Inside a riveting gun's handle, 95 mm across, air at 6 bar drives an 83.8 mm piston 60 mm toward the head. This part houses it. Its outer floor is z = 0, on a 26 mm collar of a 22 mm oil tube, clamped by a nut inside; until then it must turn freely. A screwed lid closes the far end at z = 101. Under the floor sits a valve: supply at (9.6, -32.1), outlet at (14.3, -22.1), exhaust at (18.9, -12.1), M3 screws at (1.9, -34.5) and (26.7, -9.7). Air arrives at (-25, 0) from a block with M3 screws at y = ±9. An 8 mm pipe carries the outlet's air past the piston. Each gun has one, 3,000 a year.

I turn cylinder and floor as one piece of 6061, which saves a joint that would have to carry the air's 3.3 kN on the lid.

The bore is 84 mm and the outside 90. The 3 mm wall sees 0.6 × 42 / 3 = 8.4 MPa, and the 2 mm left behind the lid's M86 x 1 thread about 13 MPa, so stiffness and handling set the thickness.

The floor is 10 mm because it also does the piping. A 5 mm gallery runs through its middle from the inlet to the valve's supply, with 2.5 mm of metal above and below, but 1.35 mm over the seat of the inlet's O-ring. It is drilled from outside and closed by an M6 plug, and passes the central hole with over 3 mm to spare. The valve bolts straight onto the floor, so there are no hoses in the handle. Its exhaust opens into the space ahead of the piston, which breathes through an 8.1 mm vent. The central hole is 22.1 mm, so the cylinder can be turned into line before the nut is tightened.

The part in build123d (millimetres):

```python
"""Air cylinder. The floor's outer face, the brief's z = 0, lies at z = 161 here."""

from collections import namedtuple
from build123d import *

PILOT_PLAY = 0.1  # of the central hole on the oil tube, on the diameter
FACE_SEAL = 1.15  # depth of the seat of a 1.5 O-ring
PITCH = {2: 0.4, 2.5: 0.45, 3: 0.5, 4: 0.7, 5: 0.8, 6: 1, 8: 1.25}
OIL_TUBE_D = 22
AIR_BORE = 84
AIR_D = 90
AIR_Z0 = 161
AIR_Z1 = 262
AIR_WALL = 10
AIR_THREAD = 86
FEED_D = 8
AIR_WAY = 5
VENT_AT = (-8, 24)
VALVE_R = 22.3
VALVE_ANGLE = -25
VALVE_PORTS = (-25, -14, -3)
VALVE_SCREWS = [(-6, -30.5), (6, 2.5)]
BLOCK_X = -25
BLOCK_SCREWS = 18


class Holes(namedtuple("Holes", "plane points d depth kind pitch", defaults=("drill", None))):
    """Like holes that go into a face against its normal. kind: drill, ream, tap or flat."""

    @property
    def thread_pitch(self):
        return self.pitch or PITCH[self.d]

    @property
    def drill_depth(self):
        return self.depth + 3 * self.thread_pitch

    @property
    def mouths(self):
        return [self.plane.from_local_coords(p) for p in self.points]


def under_face(z):
    return Plane((0, 0, z), x_dir=(1, 0, 0), z_dir=(0, 0, -1))


def corners(profile):
    """(radius, z) of a turned profile that is given as (diameter, z) or (diameter, z, chamfer)."""
    points, out = [Vector(p[0] / 2, p[1]) for p in profile], []
    for k, (p, given) in enumerate(zip(points, profile)):
        beside = (points[k - 1], points[(k + 1) % len(points)])
        out += [p + (q - p).normalized() * given[2] for q in beside] if len(given) > 2 else [p]
    return [(round(p.X, 4), round(p.Y, 4)) for p in out]


def half_section(profile):
    with BuildSketch(Plane.XZ) as section:
        Polygon(*corners(profile), align=None)
    return section.sketch


def rod(d, z0, z1, mode=Mode.ADD):
    with Locations((0, 0, (z0 + z1) / 2)):
        Cylinder(d / 2, abs(z1 - z0), mode=mode)


def drill(*patterns):
    for h in patterns:
        with Locations(h.plane), Locations(*h.points):
            rod(h.d, 0, -h.depth, Mode.SUBTRACT)
            if h.kind == "tap":
                rod(h.d - h.thread_pitch, 0, -h.drill_depth, Mode.SUBTRACT)


def turned(profile, *patterns):
    with BuildPart() as piece:
        revolve(half_section(profile), Axis.Z)
        drill(*patterns)
    return piece.part


def air_cylinder_profile():
    return [(OIL_TUBE_D + PILOT_PLAY, AIR_Z0), (AIR_D, AIR_Z0, 1), (AIR_D, AIR_Z1), (AIR_THREAD, AIR_Z1), (AIR_THREAD, AIR_Z1 - 11), (AIR_BORE, AIR_Z1 - 11, 0.5),
            (AIR_BORE, AIR_Z0 + AIR_WALL), (OIL_TUBE_D + PILOT_PLAY, AIR_Z0 + AIR_WALL)]


VALVE = Rot(0, 0, VALVE_ANGLE) * Pos(VALVE_R, 0, AIR_Z0)
SUPPLY_AT, FEED_AT, EXHAUST_AT, *VALVE_TAPS = [tuple((VALVE * Pos(x, y)).position)[:2] for x, y in (*((0, y) for y in VALVE_PORTS), *VALVE_SCREWS)]
GALLERY, GALLERY_L = Plane((BLOCK_X, 0, AIR_Z0 + AIR_WALL / 2), x_dir=(0, 0, 1), z_dir=Vector(SUPPLY_AT) - Vector(BLOCK_X, 0)), 57


def floor_holes(places, *size):
    return Holes(under_face(AIR_Z0), [(x, -y) for x, y in places], *size)


AIR_HOLES = {"inlet and supply": floor_holes([(BLOCK_X, 0), SUPPLY_AT], AIR_WAY, AIR_WALL - 2.2, "flat"),
             "seal": floor_holes([(BLOCK_X, 0)], 9.5, FACE_SEAL, "flat"),
             "feed": floor_holes([FEED_AT], FEED_D + 0.1, AIR_WALL),
             "vent": floor_holes([VENT_AT], FEED_D + 0.1, AIR_WALL),
             "exhaust": floor_holes([EXHAUST_AT], AIR_WAY, AIR_WALL),
             "valve": floor_holes(VALVE_TAPS, 3, 6, "tap"),
             "block": floor_holes([(BLOCK_X, s * BLOCK_SCREWS / 2) for s in (-1, 1)], 3, 6, "tap")}
GALLERY_HOLES = {"spot face": Holes(GALLERY.offset(GALLERY_L + 6), [(0, 0)], 7, 6, "flat"),
                 "plug": Holes(GALLERY.offset(GALLERY_L), [(0, 0)], 6, 7.5, "tap"),
                 "gallery": Holes(GALLERY.offset(GALLERY_L), [(0, 0)], AIR_WAY, GALLERY_L)}

result = turned(air_cylinder_profile(), *AIR_HOLES.values(), *GALLERY_HOLES.values())
```
